To wind a lathe tailstock quickly, the turner needs a fixed crank grip for two or three fingers on its cast-iron handwheel, 30 mm from the wheel's axis. The wheel offers a 6 mm reamed hole, 6.5 mm long, with a 45 degree countersink, 1.5 mm deep, behind it; in front is a flat seat 7.6 mm across, sunk 3 mm below the rim's crest. The grip takes up to 150 N across its middle, is held in oily hands, and must never work loose; 500 a year.

A fixed grip needs no bearing, so one turned piece of C45 does it, polished because the fingers slide round it.

The grip is 7.2 mm thick with a domed end. From its shoulder it is 44 mm long, which leaves 41 mm above the rim. The shoulder sits on the sunk seat with 0.2 mm of room all round.

A 5.97 mm shank fills the reamed hole, and the metal beyond it is riveted into the countersink. That locks the handle without a thread that could unscrew. The program draws the end as riveted, 9 mm across, which would not pass the hole. So the shank is turned straight and 9 mm long: the 2.5 mm beyond the hole holds the 69 mm³ that fill the countersink and the play round the shank. The shank is the weakest section: 150 N at mid-grip, 23.5 mm from the shoulder, gives 3.5 N·m and about 170 MPa, half of what C45 stands before it yields.

CAD program (CadQuery, mm):

```python
"""Handle, drawn as riveted. Z runs from its shoulder toward the wheel's back, so the grip points down."""

import cadquery as cq

HANDLE_D = 7.2
HANDLE_L = 44
HANDLE_HOLE, RIVET_H = 6, 1.5  # the handle's end is riveted into a countersink
HANDLE_SHANK_D, HANDLE_SHANK_L = HANDLE_HOLE - 0.03, 6.5

handle = (
    cq.Workplane("XZ")
    .moveTo(0, HANDLE_SHANK_L + RIVET_H)
    .lineTo(HANDLE_HOLE / 2 + RIVET_H, HANDLE_SHANK_L + RIVET_H)
    .lineTo(HANDLE_SHANK_D / 2, HANDLE_SHANK_L)
    .lineTo(HANDLE_SHANK_D / 2, 0)
    .lineTo(HANDLE_D / 2, 0)
    .lineTo(HANDLE_D / 2, HANDLE_D / 2 - HANDLE_L)
    .tangentArcPoint((0, -HANDLE_L), relative=False)
    .close()
    .revolve(360, (0, 0, 0), (0, 1, 0))
)

result = handle
```
